The free edge of a cabinet's left door is an upright bar, 437 mm high and 15 thick, that carries the handle and the catch's steel strike. Rails and a panel join it from the hinge side with tongues 4 thick and 9.6 long at mid-thickness. The handle sits on the outer face at half height, held by two M4 screws from inside, 96 apart. The strike lies on the inner face, 34 long across the bar and 13 high, its centre 19 from the free edge and 211 above half height; it has one 3 x 10 screw through its 1.5 mm thickness, and two pips 2.5 across, 0.8 high and 21 apart on a level line. The door is pulled open with up to 30 N, in a damp room, and 10,000 bars are needed a year.

The strike reaches 36 mm from the free edge, so I make the bar 40 wide. It is painted MDF, sawn and grooved along its full height. The groove is 4.2 wide and 10 deep, for rails and panel alike.

Two 4.5 mm holes go through on the bar's centre line for the handle's screws. They pass 7.7 mm clear of the groove's bottom, so the pull acts on solid board.

On the inner face the strike gets a 2 mm pilot hole, 9 deep. The screw reaches 8.5 below the strike, and 6 mm of board stays in front, so nothing shows outside. Two seats, 2.7 across and 1.5 deep, take the pips with a little play and keep the strike from turning round its single screw. The long edges have a 1 mm chamfer for the paint.

The model, in CadQuery:

```python
"""Left lock stile."""

import cadquery as cq

BOARD = 15
EASE = 1
FLOOR_Z = 58
SHELF_Z = 517
TOP_GAP = 4
FRAME = 40
DOOR_T = 15
BUSH_FLANGE = 3
TENON, FRAME_GROOVE = 10, 4.2
DOOR_Z = FLOOR_Z + BOARD + BUSH_FLANGE
DOOR_H = SHELF_Z - TOP_GAP - DOOR_Z
HANDLE_PITCH, HANDLE_HOLE = 96, 4.5
STRIP = 1.5
STRIKE_X, STRIKE_Z = 1, DOOR_H / 2 - 7.5  # from the middle of the lock stile
PIP_PITCH = 21
PIP_SEAT = 2.7
SCREW_PILOT = 2
STRIKE_PILOT_DEPTH = 9
LEFT = -1


def frame_bar(length):
    """What stiles and rails share; the groove opens toward +x."""
    groove = cq.Workplane("XY").center(FRAME / 2, 0).box(2 * TENON, FRAME_GROOVE, length)
    return cq.Workplane("XY").box(FRAME, DOOR_T, length).edges("|Z").chamfer(EASE).cut(groove)


hand = LEFT

face = cq.Workplane("XZ", origin=(0, DOOR_T / 2, 0))
strike = face.center(STRIKE_X, -hand * STRIKE_Z)

handle_holes = face.rarray(1, HANDLE_PITCH, 1, 2).circle(HANDLE_HOLE / 2).extrude(DOOR_T)
strike_pilot = strike.circle(SCREW_PILOT / 2).extrude(STRIKE_PILOT_DEPTH)
pip_seats = strike.rarray(PIP_PITCH, 1, 2, 1).circle(PIP_SEAT / 2).extrude(STRIP)

result = (
    frame_bar(DOOR_H)
    .rotate((0, 0, 0), (0, 0, 1), 180)
    .cut(handle_holes)
    .cut(strike_pilot)
    .cut(pip_seats)
)
```
